Needed: 3,000 a year of a slim shaft that carries the drive for a robot's last axis through the middle of a hollow shaft. Distances run back from the wrist centre.

- Front: a mitre gear with a 16 mm bore and a 5 mm keyway, hub from 19 to 37 mm.
- Needle bearing's inner ring: bore 17, from 38 to 54 mm.
- Ball bearing: bore 17, width 7, from 145 to 152 mm.
- Rear: a splined coupling with a 15 mm bore and a 5 mm keyway, from 152 mm back. Its spline room begins at 173 mm.
- The hollow shaft around it has a 24 mm bore between the bearings.
- Peak torque is 70 N m either way, at up to 1,950 rpm.
- Gear and coupling must not work loose under reversing load.

The order of the bores sets the steps: each seat must pass through what sits further in. From the rear the shaft runs 15, 17, 20, 17 and 16 mm, 150 mm long in all.

The 20 mm body gives both bearings a 1.5 mm shoulder and stays 2 mm clear of the hollow shaft. It is left as the bar is sold, and only the seats are ground.

Gear and coupling sit on seats 0.028 mm oversize, each with a 5 x 5 x 14 key, so reversing torque cannot rock them. Bearing seats are only 0.012 mm over.

The weakest place is the 15 mm end, where the 3 mm keyseat leaves a 12 mm core: 16 × 70,000 / (π × 12³) = 206 MPa in shear. Mild steel would yield there, so I turn it from quenched and tempered 42CrMo4.

The model, in CadQuery:

```python
"""J6 spindle. z runs forward along its axis, and the wrist centre lies at z = 1280."""

import cadquery as cq

PRESS = 0.006  # bearing seats, k5
SNUG = 0.014  # gear seats of 15 to 17: 390 MPa in the hub

start = 1111
steps = [(15, 1128, SNUG), (17, 1135, PRESS), (20, 1226, 0), (17, 1243, PRESS), (16, 1261, SNUG)]
keys = (1119.5, 1252)
w, length, sunk = 5, 14, 3
lead = 0.5


def shaft_profile():
    """The seats are ground, and the largest step stays as the bar is sold."""
    profile, level = [], start
    for d, end, fit in steps:
        r = d / 2 + fit
        profile += [(r, level), (r, end)]
        level = end
    (r0, z0), (r1, z1) = profile[0], profile[-1]
    return [(r0 - lead, z0), (r0, z0 + lead), *profile[1:-1], (r1, z1 - lead), (r1 - lead, z1)]


def key_floor(level):
    return next(d for d, end, _ in steps if level < end) / 2 - sunk


profile = shaft_profile()
result = (
    cq.Workplane("XZ")
    .polyline([(0, start), *profile, (0, profile[-1][1])])
    .close()
    .revolve(360, (0, 0, 0), (0, 1, 0))
)

for level in keys:
    floor = key_floor(level)
    keyway = (
        cq.Workplane("YZ", origin=(floor, 0, level))
        .slot2D(length, w, 90)
        .extrude(40 - floor)
    )
    result = result.cut(keyway)
```
